Three deployable masts lie level beneath a satellite's deck. This part closes the back of each mast's canister and carries its reel. Three a year.

Datum: mast axis, y up to the deck, seen from the canister.

- Deck face at y = 215; M5 screws come down through it at x = ±142.
- Canister: 232 mm across, six M4 on a 200 mm circle from 30°; three M3 on a 164 mm circle from 0° pass through to the mast.
- Lanyard on the axis; 10 mm cable bush at (0, 16).
- Reel on the back: M5 at (19, -49) and (-9, -21).
- Tie rod of 4 mm at (0, 45), its bracket held by M4 at (±19, 45). The rod pulls the bracket against the back with 2.5 kN, which the canister's wall returns.
- The mast weighs up to 10 kg and sees 15 g along y. A second plate, round the canister near its open end, hangs from the deck on two more M5 screws; it shares this load and keeps the mast from tipping.

Everything here meets a front or a back face except the deck screws, so a flat plate does the job: 6061, laser-cut, then drilled and tapped.

The deck screws set the thickness. They enter the top edge, where 10 mm leaves 2.5 mm of metal on each side of an M5 thread, tapped 14 mm deep. The same 10 mm carries the tie rod: treated as a round plate held at the canister's wall, it sees about 40 MPa from 2.5 kN.

A disc of 132 mm radius backs the canister with 16 mm to spare. It widens to 304 mm at the deck, so that the screws stand 284 mm apart and steady the mast. Between canister and deck a slot of 220 × 54 mm saves 0.3 kg.

Reel and bracket screw into tapped holes, so no nuts are needed inside the canister.

The part in build123d (millimetres):

```python
"""Mast base."""

from math import cos, radians, sin
from build123d import *

HEIGHT = 1050
CLEAR = {3: 3.4, 4: 4.5, 5: 5.5, 6: 6.6}  # clearance holes, ISO 273 medium
SKIN_T, CORE_T = 1, 12
DECK_T = CORE_T + 2 * SKIN_T
DECK_Z = {"Paddle": 0, "Equipment": 700, "Far": HEIGHT - DECK_T}
BRACKET_SCREW = 19
BRACKET_HOLE = 6
CUTTER_SCREW = 8.5
MAST_Z = 485
LUG_SCREW = 82
CAN_D = 232
CAN_PCD = 200
CRADLE_R = 132
CRADLE_T = 10
CRADLE_TOP = 152
CRADLE_SCREW = 142
CRADLE_TAP = 14
CRADLE_SLOT = (220, 54)
CRADLE_H = DECK_Z["Equipment"] - MAST_Z
MAST_CABLE = (0, 16)
MAST_CABLE_D = 10
MAST_TIE = (0, 45)
REEL_FEET = [(-14, -14), (14, 14)]
SPOOL_D = 70
SPOOL_GROOVE = (-9, 19)
CUT = Mode.SUBTRACT
BASE = (Align.CENTER, Align.CENTER, Align.MIN)
CENTRE = [(0, 0)]


def polar(r, angle):
    return r * cos(radians(angle)), r * sin(radians(angle))


def circle_of(d, count, start=0):
    return [polar(d / 2, start + 360 * k / count) for k in range(count)]


def boss(d, z0, z1, at=CENTRE, mode=Mode.ADD):
    with Locations(*[(x, y, z0) for x, y in at]):
        Cylinder(d / 2, z1 - z0, align=BASE, mode=mode)


def holes(d, z0, z1, at=CENTRE):
    boss(d, z0, z1, at, CUT)


def bore(d, depth, start, along):
    """A hole that enters at start."""
    with Locations(Plane(start, z_dir=along)):
        Cylinder(d / 2, depth, align=BASE, mode=CUT)


def slab(sketch, z0, z1, mode=Mode.ADD):
    extrude(Pos(0, 0, z0) * sketch, amount=z1 - z0, dir=(0, 0, 1), mode=mode)


LUG_SCREWS = circle_of(2 * LUG_SCREW, 3)
CAN_SCREWS = circle_of(CAN_PCD, 6, 30)
MAST_REEL = (-sum(SPOOL_GROOVE) / 2, -SPOOL_D / 2)  # seen from behind the base plate
MAST_REEL_FEET = [(-MAST_REEL[0] - x, MAST_REEL[1] + y) for x, y in REEL_FEET]
BRACKET_SCREWS, CUTTER_SCREWS = ([(-x, 0), (x, 0)] for x in (BRACKET_SCREW, CUTTER_SCREW))


def cradle_plate():
    with BuildSketch() as s:
        Circle(CRADLE_R)
        Polygon((-CRADLE_R, 0), (CRADLE_R, 0), (CRADLE_TOP, CRADLE_H), (-CRADLE_TOP, CRADLE_H), align=None)
        with Locations((0, (CRADLE_H + CAN_D / 2) / 2)):
            SlotOverall(*CRADLE_SLOT, mode=CUT)
    slab(s.sketch, -CRADLE_T, 0)
    for x in (-CRADLE_SCREW, CRADLE_SCREW):
        bore(5, CRADLE_TAP, (x, CRADLE_H, -CRADLE_T / 2), (0, -1, 0))


MAST_TIE_SCREWS = [(MAST_TIE[0] + x, MAST_TIE[1] + y) for x, y in BRACKET_SCREWS]

with BuildPart() as p:
    cradle_plate()
    holes(CLEAR[3], -CRADLE_T, 0, LUG_SCREWS + CENTRE)
    holes(CLEAR[4], -CRADLE_T, 0, CAN_SCREWS)
    holes(MAST_CABLE_D, -CRADLE_T, 0, [MAST_CABLE])
    holes(5, -CRADLE_T, 0, MAST_REEL_FEET)
    holes(BRACKET_HOLE, -CRADLE_T, 0, [MAST_TIE])
    holes(4, -CRADLE_T, 0, MAST_TIE_SCREWS)

result = p.part
```
